- Two of these hang a helicopter's tail servo beside a frame plate, one at each end of the servo.
- Datum: x inward from the plate's inner face, y = 0 at the ear's two holes, z = 0 on the ear's top face.
- The ear's holes suit M3 and lie at x = 10 and 20 mm. The servo is screwed up from below.
- The servo's case stands 4 mm from the hole line and rises 7.5 mm above the ear.
- The plate has two 3.4 mm holes for M3 screws to each mount, at y = 0 and z = 3.5 and 13.5 mm.
- The servo can push its rod with 138 N, 19 mm above the ears and 14.5 mm further from the plate than the middle of the ear's holes. The two ears' hole lines are 48 mm apart. Each mount then sees 69 N fore and aft, 55 N up or down and 42 N toward or away from the plate.
- 2,000 a year.

The servo's ear is horizontal and the plate upright, so the mount is an L. I mill it from 6061-T6 flat bar and anodise it.

Both legs are 7 mm thick. Fore and aft the mount is also 7 mm, which clears the servo's case by 0.5 mm and leaves 2 mm of metal beside each M3 thread.

The foot reaches 24 mm from the plate, past the second ear hole. Its two M3 holes go right through.

The upright leg is 17 mm high and has two M3 holes, 10 mm apart. The 55 N acts about 15 mm from the plate, a moment of 0.83 N m. Over that spacing it adds about 82 N to one screw. The 69 N fore and aft tips the mount over half its 7 mm width and adds about 150 N to each. The 42 N pulls at the ear, 13.5 mm below the upper screw, and adds about 57 N to the lower one. Together that is about 290 N on one screw, which an M3 carries easily.

CAD program (FreeCAD, mm):

```python
"""Servo mount, placed as in the helicopter: the plate's inner face lies at x = -28, the ear's top face at z = 109."""

import FreeCAD as App
import Part
from FreeCAD import Vector

SIDES = (1, -1)
INSIDE = 28
EAR = 2.5
SERVO_PITCH = 5
TAIL_SERVO_X = -13
TAIL_SERVO_Z = 106.5
SERVO_MOUNT_Z = (112.5, 122.5)

foot = TAIL_SERVO_Z + EAR
top = SERVO_MOUNT_Z[1] + 3.5


def edge_at(shape, x, z):
    """The edge whose middle lies nearest to (x, 0, z)."""
    return min(shape.Edges, key=lambda e: e.CenterOfMass.distanceToPoint(Vector(x, 0, z)))


outline = [(-INSIDE, foot), (TAIL_SERVO_X + 9, foot), (TAIL_SERVO_X + 9, foot + 7), (-INSIDE + 7, foot + 7),
           (-INSIDE + 7, top), (-INSIDE, top), (-INSIDE, foot)]
profile = Part.makePolygon([Vector(x, -3.5, z) for x, z in outline])
mount = Part.Face(profile).extrude(Vector(0, 7, 0))

# rounded corners: the inner one, the top one, and the two at the end of the foot
mount = mount.makeFillet(1.6, [edge_at(mount, -INSIDE + 7, foot + 7)])
mount = mount.makeFillet(1, [edge_at(mount, -INSIDE + 7, top)])
mount = mount.makeFillet(1, [edge_at(mount, TAIL_SERVO_X + 9, z) for z in (foot, foot + 7)])

# plain holes, 7 deep from the back and from the foot
back_holes = [Part.makeCylinder(3 / 2, 7, Vector(-INSIDE, 0, z), Vector(1, 0, 0)) for z in SERVO_MOUNT_Z]
foot_holes = [Part.makeCylinder(3 / 2, 7, Vector(TAIL_SERVO_X + s * SERVO_PITCH, 0, foot)) for s in SIDES]

result = mount.cut(back_holes + foot_holes)
Part.show(result)
```
